Needed: the core of a wire-wound heating element for a braking resistor, 4,000 a year. It carries the bare wire, insulates it from an earthed M5 rod along its axis, and spaces two steel end plates.

- Winding: one layer of 1.2 mm wire, 428 mm long. Of its 800 W, 680 W falls on 348 mm. Cement makes the coat 3.2 mm thick, and its surface may carry 1 W/cm² at most.
- A neighbouring element lies 90 mm away, axis to axis; keep 20 mm of air between the coats.
- End supports: 500 mm apart, pressing with 170 N on pads 24.4 to 27.7 mm from the axis.
- Two prongs at each end reach 9.5 mm into the bore, with their corners on a 48.2 mm circle.
- A finger at each end, 5 mm wide and 26 mm from the axis, reaches 3.5 mm past the end face and must stop rotation. Both fingers are on the same side.
- Wire at about 410 °C, with sudden pulses.

The surface limit sets the diameter. 680 W over 348 mm at 1 W/cm² needs a coat of 62.2 mm, so a tube of 55.8 mm at least. I take 60 mm, which gives 0.94 W/cm² and leaves over 20 mm between the coats.

Cordierite C410 insulates at this heat and expands little, so it stands sudden pulses. One constant section lets it be extruded.

The 49 mm bore leaves 0.4 mm round the prongs, enough for a 1 % scatter in firing. The wall is then 5.5 mm. The load of 170 N is small and always compresses the ceramic.

A notch at each end, 6 mm wide and 4 mm deep, goes right through the wall and takes the finger. After firing, the ends are ground square to 500 mm, because this length spaces the end plates. Only then are both notches cut, with a diamond wheel and in one setting, so that they line up. Cut in the green clay, they would not keep their depth: a 1 % scatter in firing is 5 mm of length, which the grinding has to take up, and the finger leaves only 0.5 mm free at the bottom of its notch.

CAD program (CadQuery, mm):

```python
"""Tube."""

import cadquery as cq

TUBE_D = 60
TUBE_L = 500
BORE = 49
FINGER_Y = 26
NOTCH_W = 6
NOTCH_L = 4
SIDES = (-1, 1)

tube = cq.Workplane("XY").circle(TUBE_D / 2).circle(BORE / 2).extrude(TUBE_L / 2, both=True)

notches = (
    cq.Workplane("XY")
    .pushPoints([(0, FINGER_Y, s * TUBE_L / 2) for s in SIDES])
    .box(NOTCH_W, TUBE_D - BORE, 2 * NOTCH_L)
)

result = tube.cut(notches)
```
